When the power is off, an operator must be able to turn each of a stage's two lead screws by hand, through the motor's rear shaft. The shaft is 5 mm thick, plain, and stands 13 mm out of a 42 mm square motor back; the part has to stay within that square and within 20 mm of height, be easy to spot, and come off with a hand key. It passes on 0.07 N m, spins with the motor at up to 400 rpm in a laboratory, and 60 are needed a year.

At 37 mm diameter the wheel stays inside the motor's square, and 0.07 N m takes only 0.07 / 0.0185 = 3.8 N at the rim.

I turn it from aluminium 6061 bar, which keeps the added inertia low, and anodise it yellow so that it is seen at once. The rim is 9.5 mm thick for the fingers, with 0.4 mm chamfers.

Under it a 13 mm hub, 6.5 mm high, lifts the rim off the motor. That leaves room for a key to reach two M3 set screws, 90° apart and 3.3 mm up. Together they press the plain shaft against the far side of the bore.

The bore is 5.03 mm and runs right through. With the hub 0.5 mm off the motor, the shaft fills 12.5 of its 16 mm.

CAD program (CadQuery, mm):

```python
"""Handwheel. z = 0 is the hub's end face, 0.5 mm off the motor's back; z runs away from the motor."""

import cadquery as cq

LEAD_IN = 0.3
SHAFT_D = 5
WHEEL_D = 37
WHEEL_T = 9.5
HUB_D = 13
HUB_H = 6.5
HUB_SCREW_Z = 3.3
HUB_SCREW_D = 3


def turned(*profile):
    """A half section from corners (diameter, z), to revolve about z."""
    return cq.Workplane("XZ").polyline([(d / 2, z) for d, z in profile]).close()


WHEEL_BORE, WHEEL_EDGE = SHAFT_D + 0.03, 0.4
WHEEL_PROFILE = [(HUB_D - 2 * WHEEL_EDGE, 0), (HUB_D, WHEEL_EDGE), (HUB_D, HUB_H), (WHEEL_D - 2 * WHEEL_EDGE, HUB_H), (WHEEL_D, HUB_H + WHEEL_EDGE),
                 (WHEEL_D, HUB_H + WHEEL_T - WHEEL_EDGE), (WHEEL_D - 2 * WHEEL_EDGE, HUB_H + WHEEL_T)]

# the chamfer at the mouth of the bore is part of the section
wheel = turned(
    (WHEEL_BORE, LEAD_IN),
    (WHEEL_BORE + 2 * LEAD_IN, 0),
    *WHEEL_PROFILE,
    (WHEEL_BORE, HUB_H + WHEEL_T),
).revolve(360, (0, 0, 0), (0, 1, 0))

# set screws 1 and 2, from the +x and -y sides of the hub into the bore
for plane in ("YZ", "XZ"):
    screw = cq.Workplane(plane, origin=(0, 0, HUB_SCREW_Z)).circle(HUB_SCREW_D / 2).extrude(HUB_D)
    wheel = wheel.cut(screw)

result = wheel
```
